A servo motor's housing has two equal cable ports, and this version uses one. The other has to be closed to IP64 on 8,000 motors a year.

- Port: a 17 mm hole in a flat, milled face, which is the datum.
- Round it are four M2.5 threads on a 19.8 mm square. Their screws have heads 4.5 wide and 1.85 high.
- The connector in the other port is 32 mm away, with a base 25 mm square. It swivels, and its barrel passes over this port 15 mm above the face.
- Nothing should catch a sleeve or a cleaning cloth, so heads lie below the surface.
- The port can be opened again later without damage to its seal face.

I make it a small A380 die casting, used as cast apart from tumbling and paint, because the seal's groove and the screw seats can be formed in the die.

The plate is 27.5 mm square and 5.5 mm high. It clears the connector's base by 5.75 mm and leaves over 9 mm under the swivelling barrel. The screws sit in open corner pockets 3.3 mm above the face, so their heads end at 5.15 mm, below the top.

A groove 1.15 mm deep round the port takes an O-ring of 1.5 mm cord and squeezes it by 23%. It lies inside the screws, so their holes need no seal. A short tapered pilot, 16.6 mm at its root, centres the plate in the port. The middle is hollowed from below to a 2.5 mm wall, since with the pilot it would be 7 mm thick. The ring round it is mostly thicker than that wall: 4.35 mm over the groove and 5.5 mm beside it, but only about 2.2 mm between the groove and the four screw pockets.

The model, in CadQuery:

```python
"""Blanking plate."""

import math
import cadquery as cq

CORD = 1.5
SEAL_DEPTH = 1.15
SEAL_W = 2.1
PORT_RING_D = 19
PORT_PITCH = 19.8
PORT_SCREW_HOLE = 2.9
BLANK_W, BLANK_R, BLANK_H, BLANK_SEAT, BLANK_POCKET_R, BLANK_SLOPE = 27.5, 3, 5.5, 3.3, 2.7, 25
BLANK_PILOT, BLANK_PILOT_H, BLANK_HOLLOW, BLANK_WALL = 16.6, 1.5, 13, 2.5


def tan(degrees):
    return math.tan(math.radians(degrees))


def half_section(corners):
    """Corners (radius, z) of what is revolved about the axis."""
    return cq.Workplane("XZ").polyline(corners).close()


def tapered_pin(diameter, start, end, angle=4):
    """A cast or moulded pin, or the hole that one leaves; the diameter holds at its narrow end."""
    length = abs(end - start)
    way = cq.Vector(0, 0, math.copysign(1, end - start))
    return cq.Solid.makeCone(diameter / 2 + length * tan(angle), diameter / 2, length, cq.Vector(0, 0, start), way)


def port_groove_section():
    """The O-ring's groove under connector and blanking plate."""
    middle, lean = (PORT_RING_D + CORD) / 2, SEAL_DEPTH * tan(6)
    return half_section([(middle - SEAL_W / 2 - lean / 2, 0), (middle + SEAL_W / 2 + lean / 2, 0), (middle + SEAL_W / 2 - lean / 2, SEAL_DEPTH),
                         (middle - SEAL_W / 2 + lean / 2, SEAL_DEPTH)])


def corner_pockets(radius, depth, reach=15):
    """What lies beyond the screws, out past the corners of the plate, rounded about each screw."""
    side = reach - radius
    return (
        cq.Workplane("XY", origin=(0, 0, BLANK_H))
        .rarray(PORT_PITCH + side, PORT_PITCH + side, 2, 2)
        .rect(side, side)
        .offset2D(radius)
        .extrude(-depth, taper=BLANK_SLOPE)
    )


depth = BLANK_H - BLANK_SEAT

hollow = (
    half_section([(0, -BLANK_PILOT_H), (BLANK_HOLLOW / 2, -BLANK_PILOT_H), (BLANK_HOLLOW / 2 - 0.5, BLANK_H - BLANK_WALL),
                  (0, BLANK_H - BLANK_WALL)])
    .revolve(360, (0, 0), (0, 1))
    .edges(">Z")
    .fillet(1)
)
groove = port_groove_section().revolve(360, (0, 0), (0, 1))

screw_hole = tapered_pin(PORT_SCREW_HOLE, BLANK_SEAT, 0)
screw_holes = (
    cq.Workplane("XY")
    .rarray(PORT_PITCH, PORT_PITCH, 2, 2)
    .eachpoint(lambda loc: screw_hole.moved(loc))
)

plate = (
    cq.Workplane("XY")
    .rect(BLANK_W - 2 * BLANK_R, BLANK_W - 2 * BLANK_R)
    .offset2D(BLANK_R)
    .extrude(BLANK_H, taper=2.5)
    .faces(">Z")
    .edges()
    .fillet(0.4)
    .union(cq.Workplane(obj=tapered_pin(BLANK_PILOT - 0.4, 0, -BLANK_PILOT_H, 8)))
    .cut(hollow)
    .cut(groove)
    .cut(corner_pockets(BLANK_POCKET_R + depth * tan(BLANK_SLOPE), depth))
    .cut(screw_holes)
)

result = plate
```
